The shoulder of a robot arm is driven by a frameless motor, and this piece holds its fixed half in the joint's case. Measure from the front face. The stator is 85 across and 18 long and starts at 12.5; its windings, 80.6 across, stand 3 beyond each end. The rotor turns inside it with a gap of 0.6, on a front bearing 25 × 37 × 7 that lies from 2 to 9. An end plate with the rear bearing closes the back at 37, on four M4 screws on a 98 circle. The case is bored 110, and two M5 screws come in from opposite sides at mid-length. The motor sheds about 64 W at rated load and reacts under 5 N m. 60 a year.

The gap of 0.6 decides how this is made. Stator seat and bearing seat must share one axis, so both are turned in one chucking, and the piece is a single cup rather than a tube with a screwed-on front.

The torque is small, but 64 W has to get out, so I use 6061 and fill the case: 109.96 outside in its bore of 110, with a wall of 12.5 round the stator.

The seats are 85.05 and 37.03, which leaves room for a bonding film. A lip of 34 stops the bearing at the front. Ahead of the stator a recess of 82.6, 3.5 deep, clears the windings by 1 round and 0.5 endways. The thick wall also takes the four M4 threads in its rear face and the two M5 threads from the sides.

The part in build123d (millimetres):

```python
"""Motor carrier. Holds the stator and the rotor's front bearing."""

import math
from build123d import *

CARRIER_L = 37
CARRIER_PCD = 98
PITCH = {3: 0.5, 4: 0.7, 5: 0.8, 6: 1, 8: 1.25, 12: 1.75}
BEARINGS = {"6901": (12, 24, 6), "7202": (15, 35, 11), "QJ202": (15, 35, 11), "6805": (25, 37, 7), "3805": (25, 37, 10), "6908": (40, 62, 12), "6809": (45, 58, 7)}
SLIP = 0.04  # taken off a shaft or spigot that slides into its bore
IDLER_BORE, ROLL_BORE, ROTOR_BORE = (BEARINGS[size][1] + 0.03 for size in ("3805", "6809", "6805"))  # outer rings with a shoulder on one side only are bonded in
UP = (0, 0, 1)


def polar(radius, angle):
    return radius * math.cos(math.radians(angle)), radius * math.sin(math.radians(angle))


def spot(point, way=UP):
    """The place of a hole or screw: on a face, with z pointing out of it."""
    return Plane(origin=point, z_dir=way).location


def spots(points, z, way=UP):
    return [spot((x, y, z), way) for x, y in points]


def bolt_circle(pcd, count, z, way=UP, start=0):
    return spots([polar(pcd / 2, start + 360 * k / count) for k in range(count)], z, way)


def radial(radius, z, angles):
    return [spot((*polar(radius, a), z), (*polar(1, a), 0)) for a in angles]


def half_section(*corners):
    """Half the section of a turned piece, from corners (diameter, z) or (diameter, z, chamfer)."""
    points, rim = [Vector(c[0] / 2, 0, c[1]) for c in corners], []
    for k, (corner, p) in enumerate(zip(corners, points)):
        rim += [p + (points[n % len(points)] - p).normalized() * corner[2] for n in (k - 1, k + 1)] if len(corner) > 2 else [p]
    return Face(Wire.make_polygon(rim))


def cut_holes(places, *corners):
    with Locations(*places):
        add(Solid.revolve(half_section(*corners), 360, Axis.Z), mode=Mode.SUBTRACT)


def tapped(places, m, depth, pitch=None):
    """Blind thread, with the tap drill three pitches deeper."""
    pitch = pitch or PITCH[m]
    core, floor = round(m - pitch, 1), depth + 3 * pitch
    cut_holes(places, (0, 0), (m, 0), (m, -depth), (core, -depth), (core, -floor), (0, -floor - 0.3 * core))


CARRIER_SCREWS = (0, 180)

outside = 110 - SLIP
with BuildPart() as carrier:
    revolve(half_section((34, 0), (outside, 0, 0.5), (outside, CARRIER_L, 0.5), (85.05, CARRIER_L, 0.5), (85.05, 12.5), (82.6, 12.5), (82.6, 9), (ROTOR_BORE, 9, 0.5), (ROTOR_BORE, 2), (34, 2)), Axis.Z)
    tapped(bolt_circle(CARRIER_PCD, 4, CARRIER_L, start=45), 4, 9)
    tapped(radial(outside / 2, CARRIER_L / 2, CARRIER_SCREWS), 5, 6.5)

result = carrier.part
```
